The ring is the outer wall of an outrunner motor's turning bell. It holds the magnets and closes their magnetic circuit. Measure down from the shoulder of the bell's cap, where the ring seats.

The cap centres it with a spigot 25.375 mm in diameter and 2 mm long, and adhesive fills the joint. Fourteen magnets, each 1.4 mm thick and spanning 17°, are glued inside from 2 to 14 mm down. They drive about 1 T across the air gap. The stator's windings reach 16.2 mm down and should be covered. The fixed base begins at 17.5 mm.

The bell spins at up to 8,300 rpm close round the stator, so it has to run true. Keep the outside under 30 mm; the cap will be made to match. Annual quantity is 80,000.

The wall is part of the magnetic circuit, so it must be steel. Mild steel S235 carries flux well and cuts easily.

Each magnet is about 3.6 mm wide, and half its flux goes each way round the ring. With a wall of 1.3 mm that makes 1 T × 1.8 / 1.3 = 1.4 T, below the saturation of mild steel. A thicker wall would only add turning mass.

The bore is 25.4 mm, which leaves 0.025 mm of play on the spigot: room for adhesive, yet close enough to centre the ring while it sets. The outside is 28 mm. Both are turned from tube in one chucking, so they run true to each other.

At 16.5 mm long, the ring covers the windings and stays 1 mm clear of the base. A 0.3 mm chamfer at the top of the bore leads it onto the spigot.

CAD program (FreeCAD, mm):

```python
"""Rotor ring. z = 0 is its lower end; the cap's shoulder is at z = 16.5."""

import FreeCAD as App
import Part
from FreeCAD import Vector

MOTOR_D = 28
RING_BORE = 25.4  # the ring's wall carries the magnets' flux
RING_Z, RING_TOP = 5.5, 22  # its two ends, measured up from the underside of the motor's fixed base


def make_rotor_ring():
    height = RING_TOP - RING_Z
    ring = Part.makeCylinder(MOTOR_D / 2, height)
    ring = ring.cut(Part.makeCylinder(RING_BORE / 2, height))
    bore_rim = [
        e for e in ring.Edges
        if isinstance(e.Curve, Part.Circle)
        and abs(e.Curve.Radius - RING_BORE / 2) < 1e-4
        and e.Curve.Center.isEqual(Vector(0, 0, height), 1e-4)
    ]
    return ring.makeChamfer(0.3, bore_rim)


result = make_rotor_ring()
Part.show(result)
```
